Solvent and HCl vapour has to turn a right angle between a plastic Rp1/4 port and a tube of 10 mm outside and 8 mm bore, at three places in a vacuum pump, so 4,500 fittings a year. The port's mouth lies up to 6.1 mm behind the surface around it, at the bottom of a 14.5 mm hole, and takes 7.4 mm of taper thread. The tube is held by an M14 × 1 union nut, 17 mm across flats and 19 mm long, which presses a ferrule onto the fitting's square end face and must turn freely in front of that surface; it is undone for service, and the joint has to stay tight between vacuum and atmosphere at up to 60 °C.

PVDF stands the acid and most solvents, and it is stiff enough to hold both threads. It is injection moulded, with two straight cores that meet in the bend, so the bore stays between 7.4 and 8.3 mm and hardly narrows the 8 mm tube.

The stem is 29 mm long because the port is sunk. With 7.4 mm screwed in, the tube's axis stands 21.6 mm from the port's mouth, or at least 15.5 mm from the surface. The nut's corners reach 9.8 mm, so about 6 mm stays free for turning it. The stem is at most 13.5 mm thick and passes the 14.5 mm hole.

The R1/4 thread tapers 1:16 and wedges in the port. It is wound with PTFE tape before it is screwed in, as the dry thread would leak along its spiral gap. On the other arm the tube enters a socket 8 mm deep, 10.2 mm wide at the mouth and slightly narrower at the floor. Around it the end face is square, for the ferrule. The body is a 15 mm block whose flats take a spanner.

CAD program (CadQuery, mm):

```python
"""Elbow."""

from math import radians, tan
import cadquery as cq

DRAFT = 1
PIPE_D = 13.16
PIPE_L = 11
PIPE_TAPER = 1 / 16
PIPE_GAUGE = 6
TUBE_D = 10
TUBE_BORE = 8
UNION_D = 14
SOCKET_Z = 3
MOUTH_Z = 11
BODY = 15
STEM_L = 29
ELBOW_ARM = 11.5


def turned(*outline):
    """A solid of revolution about z from (radius, height) corners."""
    return cq.Workplane("XZ").polyline(outline).close().revolve(360, (0, 0), (0, 1))


def tapered(d, start, end, draft=DRAFT):
    """A drafted round of diameter d at height start, narrowing toward end."""
    return turned((0, start), (d / 2, start), (d / 2 - abs(end - start) * tan(radians(draft)), end), (0, end))


def tube_end(arm, root):
    """The threaded end of a fitting, along z; its nut begins at arm."""
    r, mouth = UNION_D / 2, arm + MOUTH_Z
    return turned((0, root), (r, root), (r, mouth), (0, mouth))


def tube_socket(arm, root):
    """Its bore and tube socket; the ferrule seals on the square mouth."""
    r, floor, mouth = TUBE_D / 2, arm + SOCKET_Z, arm + MOUTH_Z
    return turned((0, root), (TUBE_BORE / 2 - 0.3, root), (TUBE_BORE / 2, floor), (r + 0.03, floor), (r + 0.1, mouth), (0, mouth))


def pipe_stem(tip, root):
    """A stem along z that begins with a taper thread R1/4."""
    small, large = ((PIPE_D + (z - PIPE_GAUGE) * PIPE_TAPER) / 2 for z in (0, PIPE_L))
    return turned((0, tip), (small, tip), (large, tip + PIPE_L), (large, root), (0, root))


def stem_bore():
    return tapered(TUBE_BORE + 0.3, -STEM_L, BODY / 2 - 2.5, 0.6)


fitting = (
    cq.Workplane("XZ")
    .placeSketch(cq.Sketch().rect(BODY, BODY).vertices().fillet(2.5))
    .extrude(BODY / 2, both=True, taper=DRAFT)
    .faces("<Y or >Y")
    .edges()
    .fillet(1.5)
    .union(pipe_stem(-STEM_L, 0))
    .union(tube_end(ELBOW_ARM, 0).rotate((0, 0, 0), (0, 1, 0), 90))
    .cut(tube_socket(ELBOW_ARM, 0).rotate((0, 0, 0), (0, 1, 0), 90))
    .cut(stem_bore())
)

result = fitting
```
